Please design the head of a toddler's wooden duck. It joins three things, and a child will use all of them as handles.

Datum: the centre of the socket mouth on the body's flat top. The socket is vertical, 14 mm wide and 19 mm deep, with its mouth opened to 15 mm. The hat's underside, 31 mm across, sits 36.7 mm above the datum. It is held by a fluted 8 x 30 mm dowel, for which the hat has a hole 14 mm deep. The beak has a tenon 10.9 mm thick and 12 mm long. Its axis passes through a point 21.7 mm above the datum and dips 8.5° forward, and its tenon ends 11 mm from that point.

Worst loads, sideways: 90 N at the beak's tip, 48 mm from the neck's axis, or at the hat's top, 57 mm up. It gets chewed. 5,000 a year, from a small wood-turning shop.

The pull at the beak twists the neck with 90 x 48 = 4.3 N m, and that settles how the head is held. A separate 8 mm dowel would see 43 MPa in shear, far above the 10 or so that beech bears. So ball and tenon are turned as one piece of beech, grain upright. The tenon is 13.9 mm thick and sees 8 MPa, a thin margin. The pull at the hat bends it to about 20 MPa. It is 18 mm long, leaving 1 mm for glue, and has a 0.5 mm lead-in. 

The ball is 46 mm across and rests on the rim of the socket. Its top is cut flat 15 mm above the centre. That flat is 35 mm wide, so the hat sits fully on it. The dowel hole is 18 mm deep; with the hat's 14 mm it leaves 2 mm for glue. The beak's socket, 11 mm wide and 12 mm deep, aims at the ball's centre.

The part in CadQuery (millimetres):

```python
"""Head. A ball on its tenon, with sockets for dowel and beak. The eyes are printed, and left off.

The origin is the ball's centre, 21.7 mm above the datum at the socket mouth; z is up and x forward.
"""

import math
import cadquery as cq

GLUE_PLAY, LEAD_IN = 0.1, 0.5  # glued shanks are so much under their holes, and chamfered
GLUE_ROOM = 1  # beyond the ends of the neck tenon and the dowel
HEAD_D, HEAD_ABOVE = 46, 15  # the flat lies so far above the centre
NECK_D, NECK_SEAT = 14, 18  # tenon turned on the head
BEAK_DIP, BEAK_ROOT_D = 8.5, 11
BEAK_SEAT = 12
DOWEL_D = 8
DOWEL_L = 30
HAT_SEAT = 14  # the hat's hole for the dowel
NECK_MOUTH_D = NECK_D + 2 * LEAD_IN
HEAD_BELOW = math.sqrt(HEAD_D**2 - NECK_MOUTH_D**2) / 2  # the ball sits on the rim of the socket
HEAD_SEAT = DOWEL_L + 2 * GLUE_ROOM - HAT_SEAT
BEAK_WAY = cq.Vector(math.cos(math.radians(BEAK_DIP)), 0, -math.sin(math.radians(BEAK_DIP)))


def head_profile():
    r, end = (NECK_D - GLUE_PLAY) / 2, -HEAD_BELOW - NECK_SEAT
    low, high = (r, -math.sqrt(HEAD_D**2 / 4 - r**2)), (math.sqrt(HEAD_D**2 / 4 - HEAD_ABOVE**2), HEAD_ABOVE)
    return (
        cq.Workplane("XZ")
        .polyline([low, (r, end + LEAD_IN), (r - LEAD_IN, end), (0, end), (0, HEAD_ABOVE), high])
        .threePointArc((HEAD_D / 2, 0), low)
        .close()
    )


dowel_hole = cq.Workplane("XY", origin=(0, 0, HEAD_ABOVE)).circle(DOWEL_D / 2).extrude(-HEAD_SEAT)
beak_hole = (
    cq.Workplane(cq.Plane(origin=BEAK_WAY * (HEAD_D / 2), xDir=(0, 1, 0), normal=BEAK_WAY))
    .circle(BEAK_ROOT_D / 2)
    .extrude(-BEAK_SEAT)
)

head = (
    head_profile()
    .revolve(360, (0, 0, 0), (0, 1, 0))
    .rotate((0, 0, 0), (0, 0, 1), 180)
    .cut(dowel_hole)
    .cut(beak_hole)
)

result = head
```
